Busbar trunking with phase bars of 450 mm² needs a protective earth conductor of at least half that section, running between two copper earth blades, 75 x 3 mm, whose rear faces are 1,040 mm apart. It lies flat in a casing 101 mm wide inside, in the 3.2 mm between the tops of eight plastic bar supports and the casing's upper floor. The supports stand at 59, 177, 295 and 413 mm either side of mid-length and must be kept at that spacing by keys 3.6 mm thick, which rise beside the conductor and reach in to 39.8 mm from its midline; two anchors of the same thickness reach in to 39.7 mm at mid-length. Yearly need: 20,000, for use inside a casing sealed to IP 55.

This conductor must keep 225 mm² everywhere, including where the supports key into it. I make it from 6101 aluminium strip, 3 mm thick to match the copper blades at the welds and to fit the 3.2 mm gap.

Each key needs a notch. I make all of them 4 mm wide and 4 mm deep, in pairs at the eight supports and at mid-length, so one shape serves for all eighteen. A pair takes 8 mm off the width. The strip is therefore 84 mm wide: (84 - 8) x 3 = 228 mm², or 51% of a phase. At the blades' own width of 75 mm, its edges would stop 2.3 mm short of the supports' keys, and nothing would hold the spacing.

The notches give a 3.6 mm key 0.4 mm of play, and their round ends avoid sharp corners. At 20,000 a year a press tool pays: it cuts every notch and crops the bar to 1,040 mm in one stroke, which also fixes the supports' spacing.

CAD program (build123d, mm):

```python
"""Earth bar."""

from build123d import *

LENGTH = 1200  # of the trunking, between joint centres
HALF = LENGTH / 2
BAR_T = 6
EARTH_W = 84
EARTH_T = 3
EARTH_X = 80
NOTCH = 4  # width and depth of the keying notches
COMB_PITCH = 118
COMB_XS = [HALF + (k - 3.5) * COMB_PITCH for k in range(8)]  # the eight supports, from one joint centre


def notches(width, xs):
    with BuildSketch() as cuts:
        with Locations([(x - HALF, s * width / 2) for x in xs for s in (-1, 1)]):
            SlotOverall(2 * NOTCH, NOTCH, rotation=90)
    extrude(cuts.sketch, BAR_T, both=True, mode=Mode.SUBTRACT)


with BuildPart() as bar:
    Box(LENGTH - 2 * EARTH_X, EARTH_W, EARTH_T)
    notches(EARTH_W, [HALF, *COMB_XS])

result = bar.part
```
